At the front of a deck chair's seat frame, two parallel bars trap the end of the cloth: the empty cloth pocket, 2.2 mm thick, passes between them, and a 22 mm rod then slid into it cannot come back. This part is the outer bar of the two. It joins two 38 mm hollow rails whose axes are 475.6 mm apart, in 20 mm sockets with flat floors 12 mm past each axis; a 3.9 mm pin crosses each joint on the rail's axis. The inner bar is 32 mm across, with its axis 36 mm away. Under a heavy sitter the rod presses on this bar with about 960 N, spread over 430 mm. It is used outdoors, and 2,000 are made a year.

Two things set the diameter: the gap to the other bar, and bending. Solid bamboo of 27 mm leaves 36 − 16 − 13.5 = 6.5 mm, and 5.3 mm at the cane's one ring. The empty pocket passes easily and the filled one cannot.

Taken as spread over the 437.6 mm between the rails, the load gives 960 × 437.6 / 8 = 52.5 N·m, or 27 MPa. Bamboo breaks above 100.

The ends are turned to 19.9 mm tenons, which leaves 0.1 mm for glue; a tighter fit could split the rail. The bar is 499.6 mm long, so its tips land on the socket floors and set the frame's width. For that to happen the shoulders must not touch first, so they stop 1 mm short of the rails. Each tip has a 1 mm chamfer to enter its socket, and a 4 mm hole on the rail's axis takes the pin.

CAD program (FreeCAD, mm):

```python
"""Front bar."""

import FreeCAD as App
import Part
from FreeCAD import Vector

THIN_D = 25
THICK_D = 27
SLING_BAR_D = 32
NODE_RISE, NODE_CREST, NODE_FLANK = 1.2, 3, 15  # height, half the crest, half the swelling
SCAR_R, SCAR_DEPTH = 3, 0.6  # the ring on each node
CHAMFER = 1
GLUE_PLAY, SHOULDER_GAP = 0.1, 1
SOCKET_D, SOCKET_FLOOR = 20, 12  # the floor lies past the pole's axis, in the far wall
HEAD_SOCKET_D, FRONT_SOCKET_D = 26, 24  # for the sling bars
PIN_HOLE = 4
RAIL_GAP = 3.2
BACK_D = 40
BACK_SPAN = 560
SEAT_D = 38
SEAT_SPAN = BACK_SPAN - BACK_D - SEAT_D - 2 * RAIL_GAP
BARS = {
    "head": (BACK_SPAN, BACK_D, THIN_D, SOCKET_D, (0,)),  # the prop's bar is the same
    "head sling": (BACK_SPAN, BACK_D, SLING_BAR_D, HEAD_SOCKET_D, ()),
    "foot": (BACK_SPAN, BACK_D, THICK_D, SOCKET_D, (-100, 175)),
    "low": (BACK_SPAN, BACK_D, THICK_D, SOCKET_D, (-220, 155)),
    "front": (SEAT_SPAN, SEAT_D, THICK_D, SOCKET_D, (30,)),
    "front sling": (SEAT_SPAN, SEAT_D, SLING_BAR_D, FRONT_SOCKET_D, ()),
    "rear": (SEAT_SPAN, SEAT_D, THIN_D, SOCKET_D, (0,)),
}


def swellings(d, nodes):
    """The corners of a cane's outline at its nodes."""
    r, crest = d / 2, d / 2 + NODE_RISE
    return [p for x in nodes for p in ((x - NODE_FLANK, r), (x - NODE_CREST, crest), (x + NODE_CREST, crest), (x + NODE_FLANK, r))]


def scars(d, nodes):
    """The centres of the arcs that ring the nodes."""
    return [(x, d / 2 + NODE_RISE + SCAR_R - SCAR_DEPTH) for x in nodes]


def tenon(pole_d, d, socket):
    """The outline of a pared end, from its tip to the full diameter d, measured from the axis of the pole that it enters."""
    r, neck = (socket - GLUE_PLAY) / 2, pole_d / 2 + SHOULDER_GAP
    return [(-SOCKET_FLOOR, r - CHAMFER), (CHAMFER - SOCKET_FLOOR, r), (neck, r), (neck + d / 2 - r, d / 2)]


def bar_outline(kind):
    span, pole_d, d, socket, nodes = BARS[kind]
    end = [(x - span / 2, r) for x, r in tenon(pole_d, d, socket)]
    return end + swellings(d, nodes) + [(-x, r) for x, r in end[::-1]]


kind = "front"

span, _, d, _, nodes = BARS[kind]
outline = bar_outline(kind)
corners = [(outline[0][0], 0), (outline[-1][0], 0), *outline[::-1]]
profile = Part.makePolygon([Vector(x, r, 0) for x, r in corners + corners[:1]])
bar = Part.Face(profile).revolve(Vector(0, 0, 0), Vector(1, 0, 0), 360)
rings = [Part.makeTorus(r, SCAR_R, Vector(x, 0, 0), Vector(1, 0, 0)) for x, r in scars(d, nodes)]
pins = [Part.makeCylinder(PIN_HOLE / 2, 2 * d, Vector(x, 0, -d)) for x in (-span / 2, span / 2)]

result = bar.cut(rings + pins)
Part.show(result)
```
